- Closes the outer side of a wheel bearing housing where no shaft comes through, and lets fresh grease in.
- Datum: the housing's end face, 186 mm across. Bore 140 mm; six M10 threads on a 165 mm circle.
- In four of the six places a ring that locates the bearing ends 10 mm inside the bore. It must be held there, yet the cap must seat on the housing. In the other two the bearing itself ends 12 mm inside and must be free to slide 2 mm.
- Shaft end and lock nut turn within a 112 mm circle and stand out 7 mm past the face.
- Grease comes by a hose elbow with an M10 x 1 thread.
- Side thrust from the wheel: up to 12 kN outward, through the bearing.
- Grinding dust outside.
- 180 a year; the shop's lathe takes 300 mm across.

The cap is a lid and a thrust stop in one. I turn it from C45 bar in two holdings: at 190 mm across it fits our lathe, and at 180 a year a casting would still need most of the same cuts.

Its spigot is 139.92 mm across for the 140 bore and 9.7 long, so it stops 0.3 mm short of the ring. The flange therefore always seats and seals. Six M10 bolts share the 12 kN at 2 kN each.

The hollow is 124 wide and 12 deep past the face, which leaves 5 mm beyond the shaft's end. A raised boss keeps 13 mm of wall over it, enough for the M10 x 1 thread. That sits 56 mm off centre, so grease enters beside the nut. The boss is 136 across and leaves room for the bolt heads.

CAD program (CadQuery, mm):

```python
"""Blind cap."""

import cadquery as cq

BEARING_AT = 90
BEARING_OD = 140
BEARING_W = 33
NUT_AT = BEARING_AT + BEARING_W
HOUSING_AT = 70
HOUSING_W = 65
BOSS_D = 190
RING_T = 2
CAP_T, CAP_H, CAP_BOSS, CAP_ROOM, CAP_DEEP, CAP_PCD, CAP_BOLTS, CAP_PLAY, NIPPLE_R = 14, 25, 136, 124, 12, 165, 6, 0.08, 56
END_FLOAT = 0.3  # so that a cap seats on its housing, and not on the bearing
SPIGOT = HOUSING_AT + HOUSING_W - NUT_AT - RING_T - END_FLOAT
CLEAR = {3: 3.2, 4: 4.5, 5: 5.5, 6: 6.6, 8: 9, 10: 11, 16: 17.5, 20: 22}  # ISO 273

SPIGOT_R = (BEARING_OD - CAP_PLAY) / 2
CAP_SPIGOT_SIDE = [(SPIGOT_R - 1, -SPIGOT), (SPIGOT_R, 1 - SPIGOT), (SPIGOT_R, 0), (BOSS_D / 2 - 0.5, 0), (BOSS_D / 2, 0.5)]
CAP_BOSS_SIDE = [(BOSS_D / 2, CAP_T - 1), (BOSS_D / 2 - 1, CAP_T), (CAP_BOSS / 2, CAP_T), (CAP_BOSS / 2, CAP_H - 2), (CAP_BOSS / 2 - 2, CAP_H)]

# Corners of a cap's hollow, from its mouth inward.
CAP_INSIDE = [(CAP_ROOM / 2 + 0.5, -SPIGOT), (CAP_ROOM / 2, 0.5 - SPIGOT), (CAP_ROOM / 2, CAP_DEEP), (0, CAP_DEEP), (0, CAP_H)]

blank = (
    cq.Workplane("XZ")
    .polyline([*CAP_SPIGOT_SIDE, *CAP_BOSS_SIDE, *CAP_INSIDE[::-1]])
    .close()
    .revolve(360, (0, 0), (0, 1))
)
bolts = cq.Workplane("XY").polarArray(CAP_PCD / 2, 0, 360, CAP_BOLTS).circle(CLEAR[10] / 2).extrude(CAP_T)
nipple = cq.Workplane("XY", origin=(0, NIPPLE_R, CAP_DEEP)).circle(5).extrude(CAP_H)  # M10 x 1 for the grease hose's elbow

result = blank.cut(bolts).cut(nipple)
```
